This rail is the near long side of a sun lounger's platform, used outdoors; it takes half of a 2,000 N sitter between legs centred 823 mm either side of its mid-length, and 300 are needed a year. From mid-length (head end negative) and mid-height, its inner face receives eight bay slats at 78 mm pitch from -892 (tenons 48 x 7 x 16, 17 down; the first 24 long, hung by two screws at ±12) and fourteen seat members at 85.3 pitch from -219.5 (tenons 55 x 10 x 20, 12 up; the first and eighth 55 x 16 x 35, central), plus a 16 mm pivot socket, 42 long, at -278, 2 up. End rails, 58 wide and 50 high, stand 1,884 apart and end flush with its outer face, and M8 inserts, 30 long, enter from below 35 mm either side of each leg's centre.

Teak, planed to 58 x 50 mm and routed on a CNC machine, suits the weather and the many joints. The height matches the end rails. The width lets the deepest mortise, 36 mm, leave 22 mm of wood, and the 43 mm socket bore leave 15, so nothing breaks through the outer face.

At mid-span the moment is 1,000 x 1,646 / 4 = 412 N m, about 19 MPa at a seat mortise, against about 95 at which teak breaks.

Slat mortises have round ends, as the cutter leaves them, and are 0.2 mm wider and 1 mm deeper than their tenons, for glue. The rail's own end tenons are square, 38 x 16 x 40 mm, and sit 4 mm toward the inner face. That leaves more wood between the mortise and the tip of the end rail. An 8.1 mm hole through each takes a peg. Insert pilots are 10.5 mm across and 32 deep, and stop 18 mm below the top.

CAD program (CadQuery, mm):

```python
"""Near side rail. Its inner face looks toward hand * y."""

import cadquery as cq


class Tenon:
    def __init__(self, w, t, length, y, z):
        self.w, self.t, self.length, self.y, self.z = w, t, length, y, z


FIT, GLUE_ROOM = 0.2, 1  # a mortise is so much wider and deeper than its tenon
EASE = 2
LENGTH, WIDTH, HEIGHT = 2000, 850, 240
RAIL_W, RAIL_H = 58, 50
INNER_L, INNER_W, UNDERSIDE = LENGTH - 2 * RAIL_W, WIDTH - 2 * RAIL_W, HEIGHT - RAIL_H
RAIL_Y = (WIDTH - RAIL_W) / 2
RAIL_Z = HEIGHT - RAIL_H / 2
RAIL_TENON = Tenon(38, 16, 40, 4, 0)
DOWEL_HOLE = 8.1
PEG_AT = 16
SEAT_START, SEAT_GAPS, SEAT_SLAT_W, SEAT_SLAT_T = -252, 14, 65, 20
SEAT_PITCH = (INNER_L / 2 - SEAT_START) / SEAT_GAPS
SEAT_X = [SEAT_START + SEAT_SLAT_W / 2 + k * SEAT_PITCH for k in range(SEAT_GAPS)]
CROSS_RAIL_X = SEAT_X[::SEAT_GAPS // 2]  # at the hinge and mid-seat
SEAT_SLAT_X, SEAT_SLAT_Z = [x for x in SEAT_X if x not in CROSS_RAIL_X], HEIGHT - SEAT_SLAT_T / 2
SEAT_TENON, CROSS_TENON = Tenon(55, 10, 20, 0, -3), Tenon(55, 16, 35, 0, 0)
BAY_SLATS, BAY_SLAT_W, BAY_SLAT_T, BAY_GAP = 8, 56, 12, 22  # the gaps are the strut's rack
BAY_X = [-INNER_L / 2 + BAY_GAP + BAY_SLAT_W / 2 + k * (BAY_SLAT_W + BAY_GAP) for k in range(BAY_SLATS)]
BAY_SLAT_Z = UNDERSIDE + BAY_SLAT_T / 2
BAY_TENON = Tenon(48, 7, 16, 0, 2)
RIB_H = 14
HEAD_TENON = Tenon(BAY_TENON.w, BAY_TENON.t, 24, BAY_TENON.y, BAY_TENON.z + RIB_H / 2)
HEAD_SCREWS = [(x, (INNER_W + HEAD_TENON.length) / 2) for x in (-12, 12)]  # they hang that slat's tenons from the rail above
LEG_X = 823
BRACKET_BOLT_Y = 35
SCREW_HEAD = 8.4
PILOT = 2.8
PILOT_L = 38
INSERT_HOLE = 10.5
INSERT_DEPTH = 32
SOCKET_L = 42
SOCKET_HOLE = 16.1
PIVOT_X, PIVOT_DROP = -278, 23
PIVOT_Z = HEIGHT - PIVOT_DROP
RAIL_MORTISES = ([(x, BAY_SLAT_Z - RAIL_Z + BAY_TENON.z, BAY_TENON if k else HEAD_TENON) for k, x in enumerate(BAY_X)]
                 + [(x, SEAT_SLAT_Z - RAIL_Z + SEAT_TENON.z, SEAT_TENON) for x in SEAT_SLAT_X]
                 + [(x, CROSS_TENON.z, CROSS_TENON) for x in CROSS_RAIL_X])
RAIL_INSERT_X = [a * LEG_X + b * BRACKET_BOLT_Y for a in (-1, 1) for b in (-1, 1)]

hand = 1

tenon_y = hand * RAIL_TENON.y

# A planed length with eased edges and a tenon at each end
tenons = (
    cq.Workplane("XY")
    .box(INNER_L + 2 * RAIL_TENON.length, RAIL_TENON.w, RAIL_TENON.t)
    .translate((0, tenon_y, RAIL_TENON.z))
)
rail = cq.Workplane("XY").box(INNER_L, RAIL_W, RAIL_H).edges("|X").fillet(EASE).union(tenons)

# Round-ended mortises and the pivot socket, from the inner face
inner_face = cq.Workplane("XZ", origin=(0, hand * RAIL_W / 2, 0))
for x, z, tenon in RAIL_MORTISES:
    rail = rail.cut(
        inner_face.moveTo(x, z)
        .slot2D(tenon.w + FIT, tenon.t + FIT)
        .extrude(hand * (tenon.length + GLUE_ROOM))
    )
rail = rail.cut(
    inner_face.moveTo(PIVOT_X, PIVOT_Z - RAIL_Z)
    .circle(SOCKET_HOLE / 2)
    .extrude(hand * (SOCKET_L + GLUE_ROOM))
)

# Screw, insert and peg holes, from the underside, where the local y is -y
rail = (
    rail.faces("<Z").workplane(origin=(0, 0, 0))
    .pushPoints([(BAY_X[0] + x, -hand * (RAIL_Y - y)) for x, y in HEAD_SCREWS])
    .cskHole(PILOT, SCREW_HEAD, 90, PILOT_L)
    .pushPoints([(x, 0) for x in RAIL_INSERT_X])
    .hole(INSERT_HOLE, INSERT_DEPTH)
    .pushPoints([(s * (INNER_L / 2 + PEG_AT), -tenon_y) for s in (-1, 1)])
    .hole(DOWEL_HOLE, RAIL_H)
)

result = rail
```
